- The upright rear panel of a drilling rig's tail housing. It lets cooling air through and carries the tail fittings.
- Heights are from the floor, y is from the centreline, left negative.
- It stands on the tail deck at 612 mm and closes two side walls with outer faces at y = −290 and +470 mm. A sloping lid passes over it, just above 1,450 mm.
- The supply cable leaves on the left between guide rollers at y = −468 and −362 mm, from 990 to 1,290 mm high. The rollers' brackets are welded to the panel's edge, to the left side wall and, at their outer ends, to a post on the tail skirt; cable pull is up to 1.3 kN.
- Work lamp at y = −410 mm, 1,365 mm high; stop button at −150 mm, 1,250 mm. Each has two M6 screws 56 mm apart and a cable.
- M20 water union at −200 mm, 680 mm high.
- 60 a year.

One flat plate can be panel, bracket and grille together, so I cut it from 8 mm S355 by laser and weld it to the deck and both walls.

Its left edge steps in to y = −300 mm between 910 and 1,320 mm. That notch leaves the cable's path free, and its edge is where the roller brackets are welded. Above it an arm reaches out to −465 mm and holds the lamp clear of the cable.

Cooling air passes eleven slots, each 380 × 22 mm with round ends, about 0.09 m² in all. Narrow slots keep larger stones out and leave 33 mm bars between them.

Lamp and button each get two 6.6 mm holes and a 16.5 mm cable hole, and the water union gets 22 mm. The top at 1,440 mm stays under the lid.

The part in build123d (millimetres):

```python
"""Rear bow, drawn flat: x is the brief's y, y is the height from the floor, and z runs rearward from the inner face."""

import functools
import math
from build123d import *

S355 = "structural steel S355"
CLEAR = {5: 5.5, 6: 6.6, 8: 9, 10: 11, 12: 13.5, 16: 17.5, 20: 22}
DECK = 612
BOW_T = 8
HOOD_RAIL_Y = 445
REAR_LEFT = -290
WATER_INLET = (-200, 680)
STOP_TAIL = (-150, 1250)
LAMP_BOLTS = [(-28, 0), (28, 0)]


def shifted(points, x, y):
    return [(x + u, y + v) for u, v in points]


def outline(*corners):
    """A flat face. A corner is (x, y), (x, y, fillet radius) or (x, y, radius, "eye"), which wraps round the point x, y."""
    if sum(a[0] * b[1] - b[0] * a[1] for a, b in zip(corners, corners[1:] + corners[:1])) < 0:
        corners = corners[::-1]
    sides = []
    for a, b in zip(corners, corners[1:] + corners[:1]):
        ra, rb = (c[2] if len(c) == 4 else 0 for c in (a, b))
        span = Vector(b[:2]) - Vector(a[:2])
        way = span.normalized().rotate(Axis.Z, math.degrees(math.asin((ra - rb) / span.length)))
        out = Vector(way.Y, -way.X)
        sides.append([Vector(a[:2]) + out * ra, Vector(b[:2]) + out * rb, way])
    edges = []
    for k, corner in enumerate(corners):
        before, after = sides[k - 1], sides[k]
        if len(corner) == 3:
            setback = corner[2] * math.tan(math.radians(before[2].get_angle(after[2])) / 2)
            before[1], after[0] = before[1] - before[2] * setback, after[0] + after[2] * setback
        if len(corner) > 2:
            edges.append(Edge.make_tangent_arc(before[1], before[2], after[0]))
    edges += [Edge.make_line(a, b) for a, b, _ in sides if (b - a).length > 1e-6]
    face = Face(Wire(edges))
    return face if face.normal_at().Z > 0 else -face


def rectangle(x0, x1, y0, y1, r=0):
    return outline(*[(x, y, r) if r else (x, y) for x, y in ((x0, y0), (x1, y0), (x1, y1), (x0, y1))])


def window(*sections):
    """Cuts right through a plate."""
    extrude(list(sections), 300, both=True, mode=Mode.SUBTRACT)


def holes(d, points, plane=Plane.XY, depth=None):
    """Through holes, or holes to a depth from the face that plane lies on. A hole of a thread's size is tapped."""
    with Locations(plane), Locations(*points):
        Hole(d / 2, depth)


def made(material, finish, name=None, **more):
    """Marks a piece that the shop makes."""
    def mark(make):
        make = functools.cache(make)
        make.title = name or make.__name__[5:].replace("_", " ").capitalize()
        make.entry = {"material": material, "finish": finish, **more}
        return make
    return mark


REAR_RIGHT = HOOD_RAIL_Y + 25
TAIL_LAMP = (-410, 1365)


@made(S355, "#c4492a paint")
def make_rear_bow():
    with BuildPart() as part:
        extrude(outline((-440, DECK), (REAR_RIGHT, DECK), (REAR_RIGHT, 1440), (-465, 1440), (-465, 1320), (REAR_LEFT - 10, 1320), (REAR_LEFT - 10, 910), (-440, 910)), BOW_T)
        window(*[rectangle(0, 380, z, z + 22, 11) for z in range(760, 1320, 55)])  # cooling air
        holes(CLEAR[6], shifted(LAMP_BOLTS, *TAIL_LAMP) + shifted(LAMP_BOLTS, *STOP_TAIL))
        holes(16.5, [TAIL_LAMP, STOP_TAIL])
        holes(CLEAR[20], [WATER_INLET])
    return part.part


result = make_rear_bow()
```
